Tubes of a drone's landing gear meet at right angles in eight places. At each, two of this part lie face to face round the tubes and join them.

- Both tubes are 20 mm outside with a 1 mm wall. One runs through; the other, the branch, ends against its surface.
- The through tube has a 4.2 mm cross hole at the crossing. The branch has one 22 mm from its end. Both are square to the plane of the tubes.
- At four of the places the branch carries part of the tank's weight. On a hard landing that is about 120 N, along the through tube.
- At the other four, the through tube is a skid that must not drop off.
- The joint must not rely on friction alone, and must come apart for repair.
- Chemicals, rinsing, vibration.
- 4,800 a year.

With 4,800 a year and one shape for both halves, a single mould pays. I choose glass-filled nylon, which resists the spray and is stiff enough to clamp.

Each half is a shell, 3 mm thick round the through tube and 2.8 mm round the branch, 56 mm long on the through tube and reaching 52 mm along the branch. Its parting face stands back 0.5 mm, so two halves leave a 1 mm gap and the screws squeeze the tubes.

Two pegs, 4 mm across and 2 mm long, enter the tubes' cross holes. At 120 N the two pegs in the through tube see 120 / 25 = 5 MPa, so the load doesn't hang on friction.

Each half has one boss with a sunk screw seat and one with a 2.8 mm pilot hole. Turned face to face, they take two 3.5 mm thread-forming screws, one from each side, and need no nuts. Webs 2.5 mm thick tie the bosses to the shell, and the outside has 1.5 degrees of draft. The webs' sloping edges have it too: straight, they would drag on the mould over their full 2.5 mm each time a part leaves it.

CAD program (FreeCAD, mm):

```python
"""Main tee. Its pegs carry the tank's weight into the leg and keep the skid on, whatever the clamp's friction."""

import math

import FreeCAD as App
import Part
from FreeCAD import Vector

DRAFT, CORE_DRAFT = 1.5, 0.6
CLAMP_GAP = 1
LEG_TUBE = 20


class Tee:
    def __init__(self, run, branch, length, reach):
        self.run, self.branch, self.length, self.reach = run, branch, length, reach


MAIN_TEE = Tee(LEG_TUBE, LEG_TUBE, 56, 52)
TEE_WALL, TEE_EAR, TEE_BOSSES, TEE_BOSS_H, TEE_FLOOR = 3, 7, (11, 9), 10, 4
TEE_SCREW, TEE_PILOT, TEE_POCKET = 3.5, 2.8, 7.8
TEE_PEG, BRANCH_PEG_AT = (4, 2), 22  # the main tees' pegs enter cross holes of both tubes, so far from the branch tube's end
X, Y, Z = Vector(1, 0, 0), Vector(0, 1, 0), Vector(0, 0, 1)


def tan(degrees):
    return math.tan(math.radians(degrees))


def boss(d, at, along, length, draft=0):
    """A round boss from a point along a direction; with draft it narrows that way."""
    if draft:
        return Part.makeCone(d / 2, d / 2 - length * tan(draft), length, Vector(*at), along)
    return Part.makeCylinder(d / 2, length, Vector(*at), along)


def tapered(points, z, height):
    """A convex polygon at height z, raised with draft on all its sides."""
    base = [Vector(x, y, z) for x, y in points]
    top = []
    for before, at, after in zip(base[-1:] + base[:-1], base, base[1:] + base[:1]):
        a, b = (before - at).normalize(), (after - at).normalize()
        inset = (a + b) * (height * tan(DRAFT) / a.cross(b).Length)
        top.append(at + inset + Vector(0, 0, height))
    outlines = [base[::-1], top]
    for i in range(len(base)):
        j = (i + 1) % len(base)
        outlines.append([base[i], base[j], top[j], top[i]])
    faces = [Part.Face(Part.makePolygon(p + p[:1])) for p in outlines]
    return Part.makeSolid(Part.makeShell(faces))


def tee_screws(t):
    return [(side * (t.branch / 2 + TEE_EAR), t.run / 2 + TEE_EAR) for side in (1, -1)]


def tee_half(t):
    """Half of a tee clamp: the run along X, the branch along +Y. Each half's screw cuts its thread in the other."""
    gap, big = CLAMP_GAP / 2, t.run + 2 * TEE_WALL
    past = 1  # the shells run past their ends, where the tapered block trims them
    body = boss(big, (t.length / 2 + past, 0, 0), -X, t.length + 2 * past)
    branch = boss(t.branch + 2 * TEE_WALL - 0.4, (0, -past, 0), Y, t.reach + 2 * past)
    body = body.fuse(branch.rotated(Vector(0, 0, 0), Y, 90))  # its seam goes underneath, clear of the web

    foot = t.length / 2 * t.reach / (t.reach - tee_screws(t)[0][1])  # past the shell's end, where the tapered block trims the web
    body = body.fuse(tapered([(-foot, 0), (foot, 0), (0, t.reach)], 0, TEE_WALL))
    for (x, y), d in zip(tee_screws(t), TEE_BOSSES):
        body = body.fuse(boss(d, (x, y, 0), Z, TEE_BOSS_H, DRAFT))

    side = t.length / 2
    body = body.common(tapered([(-side, -big), (side, -big), (side, t.reach), (-side, t.reach)], gap, big))

    head, pilot = tee_screws(t)
    holes = [
        boss(t.run, (t.length, 0, 0), -X, 2 * t.length),
        boss(t.branch, (0, t.run / 4, 0), Y, t.reach),
        boss(TEE_PILOT, (*pilot, 0), Z, big),
        boss(TEE_SCREW + 0.3, (*head, 0), Z, big),
        boss(TEE_POCKET, (*head, big), -Z, big - TEE_FLOOR, CORE_DRAFT),
    ]
    for hole in holes:
        body = body.cut(hole)
    return body.removeSplitter()


result = tee_half(MAIN_TEE)
root = 1  # the pegs start this deep in the wall
for y in (0, MAIN_TEE.run / 2 + BRANCH_PEG_AT):
    peg = boss(TEE_PEG[0] + 2 * root * tan(DRAFT), (0, y, LEG_TUBE / 2 + root), -Z, TEE_PEG[1] + root, DRAFT)
    result = result.fuse(peg)

result = result.removeSplitter()
Part.show(result)
```
